Job: the rear end of a shaking tray for small parts. It stops the parts, clamps the floor sheet, and holds the side wall at one end and a lug of the purge flap at the other.

Taking x from the feeder's front, y from its centre line and z from the bench:
- The picking area ends at x = 412.5 and is 240 wide.
- It stands on the floor sheet, whose top is at z = 185.85. The sheet is 4 thick and has clearance holes over M4 threads in the carrier below, at (422, ±90).
- The side plates, the wall on one side and the flap's lug on the other, lie against y = ±120, with M4 screws at x = 422, z = 195 and 214. The lug's lower screw is a spring post with an M4 stud. The flap is on the left of one tray and on the right of the other.
- Fixed guards hang above it down to z = 232, and the tray rises 5 mm.
- A fixed panel stands behind at x = 455.
- Acceleration: up to 67 m/s².
- Mass: 0.6 kg at most.

The tray is made 200 times a year.

A plain bar does all of this, so I look for a stock section. Flat bar of 38.1 × 19.05 mm, stood on edge, puts the top at z = 223.95. Raised by 5 mm it still passes 3 mm under the guards.

The 19.05 mm thickness puts the bar's middle at x = 422, right over the carrier's threads and in line with the side screws. Two long M4 screws go down through bar and floor sheet into the carrier and clamp the sheet between them. Their heads sink 8 mm into the top, clear of the guards.

Each end has two M4 threads, 8 mm deep, for the side plates.

In 6061-T6 the bar weighs 240 × 38.1 × 19.05 mm × 2.7 g/cm³ = 0.47 kg. It is sawn to length, counterbored, tapped and anodised; the outline needs no milling.

The model, in CadQuery:

```python
"""Tray rear."""

import cadquery as cq

BOTH = (-1, 1)
PLATE_6 = 6.35
PITCH = {3: 0.5, 4: 0.7, 5: 0.8, 6: 1, 8: 1.25, 10: 1.5, 12: 1.5, 16: 1.5, 19: 1, 20: 1.5, 22: 1, 32: 1.5}
CLEAR = {3: 3.4, 4: 4.5, 5: 5.5, 6: 6.6, 8: 9, 10: 11}
COUNTERBORE = {3: 6.5, 4: 8, 5: 10, 6: 11, 8: 15, 10: 18}
FEEDER_LENGTH = 505
FEEDER_X = FEEDER_LENGTH / 2
CARRIER_Z = 175.5
FLOOR_T = 4
CARRIER_TOP = CARRIER_Z + PLATE_6
FLOOR_TOP = CARRIER_TOP + FLOOR_T
TRAY_LENGTH = 320
TRAY_HALF = 120
REAR_BAR = (19.05, 38.1)
TRAY_REAR = FEEDER_X + TRAY_LENGTH / 2
REAR_BAR_X = TRAY_REAR + REAR_BAR[0] / 2
REAR_BAR_SCREWS = [(REAR_BAR_X, k * 90) for k in BOTH]
WALL_SCREW_Z = (195, 214)


def tapped(m, points, k, depth):
    """Blind threads, with the tap drill three pitches deeper."""
    end = cq.Workplane("XZ", origin=(0, k * TRAY_HALF, 0)).pushPoints(points)
    thread = end.circle(m / 2).extrude(k * depth)
    drill = end.circle(round(m - PITCH[m], 1) / 2).extrude(k * (depth + 3 * PITCH[m]), combine=False)
    return thread.union(drill)


def wall_screws(x):
    return [(x, z) for z in WALL_SCREW_Z]


def make_tray_rear():
    w, h = REAR_BAR
    bar = (
        cq.Workplane("XY", origin=(TRAY_REAR, 0, FLOOR_TOP))
        .box(w, 2 * TRAY_HALF, h, centered=(False, True, False))
        .faces(">Z")
        .workplane(origin=(0, 0, 0))
        .pushPoints(REAR_BAR_SCREWS)
        .cboreHole(CLEAR[4], COUNTERBORE[4], 8)
    )
    for k in BOTH:
        bar = bar.cut(tapped(4, wall_screws(REAR_BAR_X), k, 8))
    return bar


result = make_tray_rear()
```
